A spring barrel that balances a robot arm has a 60 mm rod sliding out of its front end by 195 mm, and something must guide that rod. Taking the barrel's front face as zero, positive outward, there is a centring bore 110 mm across and 46 mm deep, with six M10 threads on a 144 mm circle. Behind the bore, the springs and piston leave a space 146 mm across and 360 mm long. In front, the eye on the rod comes as close as 24 mm. The eye presses sideways with up to 400 N, at most 323 mm in front of the face. Grinding grit settles on the rod, and the guide must be greased from outside. 400 are built a year.

A long overhang calls for two supports far apart, not one short one. The guide is a 220 mm sleeve, most of it inside the barrel where there is room, with seats for two lined bushes 60 mm long. Their middles are 153 mm apart, so the front one carries 400 × 498 / 153 = 1.3 kN, only 0.36 MPa on 60 × 60 mm.

It is cast in ductile iron round a core, then turned. The outside is 86 mm at the rear and 109.85 mm where it fits the barrel. The flange is 170 mm across and 15 mm thick, which leaves 9 mm to the eye.

- A seat 70 mm across and 7 mm deep at the mouth takes a wiper against grit.
- Between the bushes the bore is 62 mm, which leaves a 1 mm grease room round the rod.
- A nipple hole in the flange leads into that room through a cross hole, whose outer end is threaded for a plug.

The part in CadQuery (millimetres):

```python
"""Rod guide. The barrel's front face lies at z = 473, and +z points outward."""

import cadquery as cq

CLEAR = {10: 11}  # ISO 273
SOCKET_PLUG = (10, 1, 8)
OIL_WAY = 8
GREASE_WAY = 5
POINT = 0.3  # of a twist drill, in diameters


def grease_port(depth, d=GREASE_WAY):
    """The thread of a grease nipple or of a plug, and the way from it to that depth"""
    size, pitch, length = SOCKET_PLUG
    core, deep = size - pitch, length + 1
    end = deep + 2 * pitch
    thread = (
        cq.Workplane("XZ")
        .polyline([(0, 0), (size / 2, 0), (size / 2, -deep), (core / 2, -deep), (core / 2, -end), (0, -end - POINT * core)])
        .close()
        .revolve(360, (0, 0), (0, 1))
    )
    way = (
        cq.Workplane("XZ")
        .polyline([(0, 0), (d / 2, 0), (d / 2, -depth), (0, -depth - POINT * d)])
        .close()
        .revolve(360, (0, 0), (0, 1))
    )
    return thread.union(way)


BARREL_FRONT = 473
SLEEVE_PILOT = 110
ROD_D = 60
BUSH, WIPER = (ROD_D, 65, 60), (ROD_D, 70, 7)  # ISO 3547, ISO 6195
GUIDE_END, GUIDE_FLANGE = BARREL_FRONT - 205, BARREL_FRONT + 15
WIPER_SEAT, GUIDE_SPIGOT = GUIDE_FLANGE - WIPER[2], SLEEVE_PILOT - 0.15
GUIDE_CROSSING = WIPER_SEAT - BUSH[2] - 9  # where grease passes from the nipple's way to the room between the bushes

BUSH_R, WIPER_R, SPIGOT_R = BUSH[1] / 2, WIPER[1] / 2, GUIDE_SPIGOT / 2
ROD_GUIDE = [
    (BUSH_R, GUIDE_END + 1), (BUSH_R + 1, GUIDE_END),
    (43 - 3, GUIDE_END), (43, GUIDE_END + 3),
    (43, GUIDE_CROSSING - 40), (SPIGOT_R, GUIDE_CROSSING - 10),
    (SPIGOT_R, BARREL_FRONT),
    (85 - 1, BARREL_FRONT), (85, BARREL_FRONT + 1),
    (85, GUIDE_FLANGE - 2), (85 - 2, GUIDE_FLANGE),
    (WIPER_R + 1, GUIDE_FLANGE), (WIPER_R, GUIDE_FLANGE - 1),
    (WIPER_R, WIPER_SEAT),
    (BUSH_R + 1, WIPER_SEAT), (BUSH_R, WIPER_SEAT - 1),
    (BUSH_R, WIPER_SEAT - BUSH[2]), (31, WIPER_SEAT - BUSH[2]),
    (31, GUIDE_END + BUSH[2]), (BUSH_R, GUIDE_END + BUSH[2]),
]

guide = cq.Workplane("XZ").polyline(ROD_GUIDE).close().revolve(360, (0, 0), (0, 1))

# screws
screws = (
    cq.Workplane("XY", origin=(0, 0, BARREL_FRONT))
    .polarArray(144 / 2, 30, 360, 6)
    .circle(CLEAR[10] / 2)
    .extrude(GUIDE_FLANGE - BARREL_FRONT)
)

# grease ports
plug = (
    grease_port(SLEEVE_PILOT / 2 - ROD_D / 2)
    .rotate((0, 0, 0), (0, 1, 0), 90)
    .translate((SLEEVE_PILOT / 2, 0, GUIDE_CROSSING))
)
nipple = grease_port(GUIDE_FLANGE - GUIDE_CROSSING, OIL_WAY).translate((45, 0, GUIDE_FLANGE))

result = guide.cut(screws).cut(plug).cut(nipple)
```
